Spray mist must not enter a drone's lower cover where the legs pass through it. Close the gap round one leg. There are four alike, so 1,600 a year.

Datum: where the leg's axis meets the frame plate; x outward, depth downward. The leg's socket leans outward 20.5 degrees. Along its axis it is 32 mm across down to 10 mm, then tapers to 25 mm at 16 mm.

The cover is 2 mm thick. Its floor's outer face is 27 mm deep and ends near x = -2; from there the side wall rises outward to x = 20 at 10 mm deep. The opening cuts both. At 3 mm deep it runs from x = -15 to 39 and ±17 mm across, with 14 mm corners, and it widens downward by 3 degrees a side.

The cover goes on before the socket. The closure must come off by hand for service and bear small movements between leg and cover.

Two shapes that lean differently have to be sealed, and they move a little. A moulded EPDM plug does both without glue or screws, and it stands rain and water-based sprays. Oils and petroleum solvents swell it, so sprays that carry them must be washed off, and a swollen plug replaced.

It grips the socket by stretch: its bore follows the 32 mm head, the taper and the 25 mm shank at 94 % of their size. It seals in the cover by squeeze, as it is 0.4 mm larger than the opening on each side. Its sides lean the same 3 degrees as the opening, so it wedges home when pushed up the leg from below.

It fills the leg's length from 8 to 26 mm, which spans the cut through floor and side wall. On the inner side it ends 29 mm deep, 2 mm below the floor, and its outer face is cut upright at x = 23. That leaves an edge to pull it out by.

The part in build123d (millimetres):

```python
"""Leg boot. Stretched over a leg's socket, and squeezed in the opening of the shell, the lower cover.

The origin is where the leg's axis meets the frame plate, but z runs up along the leaning leg, and x outward square to it.
LEG_OPENING, BOOT_X and BOOT_Z are upright sizes of the whole drone: x from its middle, heights from the ground.
"""

import math
from build123d import *

SHUT_OFF = 3
BUSH_FIT = 0.8
ARM_Z = 488  # arm axes and the covers' seam over the ground
LEG_OPENING = ((86, 140), 17, 460)  # in the shell: from and to along x, half width, top
BOOT_X, BOOT_Z, BOOT_SPAN, BOOT_GRIP = 124, 434, (8, 26), 0.94  # the rubber that closes it: outer face, underside, from and to down the leg, and its bore's share of the socket
LOWER_T = 3.04
SEAT_H = 44
LOWER_Z = ARM_Z - SEAT_H / 2 - LOWER_T
SKID_X = 268
SKID_Z = 16
LEG_LEAN = 20.5
SOCKET_HEAD_D = 32
SOCKET_D = 25
SOCKET_L = 68
SOCKET_CONE = (10, 16)


def sin(degrees):
    return math.sin(math.radians(degrees))


def cos(degrees):
    return math.cos(math.radians(degrees))


def tan(degrees):
    return math.tan(math.radians(degrees))


def leg_x(z):
    """Where a leg's axis is at that height."""
    return SKID_X - (z - SKID_Z) * tan(LEG_LEAN)


def outline(points, radius=0, plane=Plane.XY):
    """A polygon with rounded corners, as a sketch on a plane."""
    area = sum(a[0] * b[1] - b[0] * a[1] for a, b in zip(points, [*points[1:], points[0]]))
    with BuildSketch(plane) as sketch:
        Polygon(*(points if area > 0 else points[::-1]), align=None)
        if radius:
            fillet(sketch.vertices(), radius)
    return sketch.sketch


def oblong(z, half_x, half_y, radius, x=0, y=0):
    """A rounded rectangle at height z."""
    return outline([(x + i * half_x, y + j * half_y) for i, j in ((1, -1), (1, 1), (-1, 1), (-1, -1))], radius, Plane.XY.offset(z))


def turned(profile, mode=Mode.ADD):
    """Revolves a profile of (radius, z) about z; a third number rounds that corner."""
    with BuildSketch(Plane.XZ) as section:
        add(outline([point[:2] for point in profile]))
        for r, z, radius in (point for point in profile if len(point) == 3):
            fillet(section.vertices().sort_by_distance((r, z))[0], radius)
    revolve(section.sketch.face(), Axis.Z, mode=mode)


def block(xs, ys, zs, mode=Mode.ADD):
    with Locations((sum(xs) / 2, sum(ys) / 2, sum(zs) / 2)):
        Box(abs(xs[1] - xs[0]), abs(ys[1] - ys[0]), abs(zs[1] - zs[0]), mode=mode)


PLUMB = Vector(sin(LEG_LEAN), 0, cos(LEG_LEAN))  # upright, as a leg sees it
LEVEL = Vector(cos(LEG_LEAN), 0, -sin(LEG_LEAN))  # and outward


def upright():
    """The product's own axes, as a leg sees them."""
    return Plane(-LEVEL * leg_x(LOWER_Z) - PLUMB * LOWER_Z, x_dir=LEVEL, z_dir=PLUMB)


((near, far), half, top), squeeze = LEG_OPENING, BUSH_FIT / 2
head, r = (BOOT_GRIP * d / 2 for d in (SOCKET_HEAD_D, SOCKET_D))
with BuildPart() as boot:
    extrude(upright() * oblong(top + squeeze, (far - near) / 2 + squeeze, half + squeeze, half - 3, (near + far) / 2), BOOT_Z - top - squeeze, taper=-SHUT_OFF)
    split(bisect_by=Plane(upright().from_local_coords((BOOT_X, 0, 0)), z_dir=LEVEL), keep=Keep.BOTTOM)
    block((-far, far), (-far, far), [-down for down in BOOT_SPAN], Mode.INTERSECT)
    turned([(0, 0), (head, 0), (head, -SOCKET_CONE[0]), (r, -SOCKET_CONE[1]), (r, -SOCKET_L), (0, -SOCKET_L)], Mode.SUBTRACT)

result = boot.part
```
